Background: a small steel plate on the shaft of a tooth key helps to turn its acetal cross handle. This pin ties plate and handle together.

- The plate is 1.21 mm thick with a 2.00 mm hole. Below it, the handle has a 2.00 mm blind hole, 8 mm deep from the plate's underside.
- The plate can push the pin sideways with up to 190 N, either way, before it yields.
- The pin must have no play and must not work out when the key is handled.
- It need not be removable.
- Its top shows in the middle of a dark disc 7.6 mm across, and should look like a domed rivet. A hand may rub over it, so no sharp edges.
- Quantity: 200 a year, for dry indoor use.

A plain press fit does the whole job. The shank is 2.02 mm in 2.00 mm holes and 8 mm long, so 6.8 mm of it sits in the handle, with 1.2 mm left below. The last 0.6 mm tapers by 0.25 mm a side, to start it straight.

At 190 N the shear is 190 / 3.2 = 59 MPa, which free-cutting steel carries easily. Bending is harder on the pin, as the acetal is soft. The plate pushes 0.6 mm above the handle, and if the acetal's pressure changes evenly from mouth to tip, the moment peaks about 1.9 mm down, at 0.22 × 190 × 6.8 = 284 N mm. The section modulus is π × 2.02³ / 32 = 0.81 mm³, so the stress is 284 / 0.81 = 350 MPa. Thin cold-drawn 11SMnPb30 yields at just over 400 MPa, so I choose it for quick turning, but the bar must be cold-drawn, not annealed or hot-rolled. The acetal sees 190 / (2.02 × 6.8) = 14 MPa on average, and about four and a half times that at the mouth of the hole, close to its yield, so this is to be tested.

The head is 2.9 mm across and 1.1 mm high. It stops the pin at the right depth, and its dome falls 0.8 mm to the edge, which gives the rivet look and nothing to catch a hand. It is blackened like the disc round it.

The part in FreeCAD (millimetres):

```python
"""Lug pin."""

import math

import FreeCAD as App
import Part
from FreeCAD import Vector

PIN_HOLE, PIN_L, PIN_GRIP = 2, 8, 0.02  # pressed through the plate into the handle
PIN_HEAD_D, PIN_HEAD_H, PIN_DOME = 2.9, 1.1, 0.8


def spigot(d, length):
    """A shank that is pressed in, as (radius, height), from under its head to its tapered tip."""
    return [(d / 2, 0), (d / 2, 0.6 - length), (d / 2 - 0.25, -length), (0, -length)]


d = PIN_HEAD_D
height = PIN_HEAD_H
dome = PIN_DOME
below = spigot(PIN_HOLE + PIN_GRIP, PIN_L)

radius = ((d / 2) ** 2 + dome**2) / (2 * dome)  # of the domed top
half = math.asin(d / 2 / radius) / 2
middle = Vector(radius * math.sin(half), 0, height - radius + radius * math.cos(half))

top = Vector(0, 0, height)
rim = Vector(d / 2, 0, height - dome)
arc = Part.Arc(top, middle, rim).toShape()
sides = Part.makePolygon([rim, *(Vector(r, 0, z) for r, z in [(d / 2, 0), *below]), top])
profile = Part.Face(Part.Wire([arc, *sides.Edges]))

result = profile.revolve(Vector(0, 0, 0), Vector(0, 0, 1), 360)
Part.show(result)
```
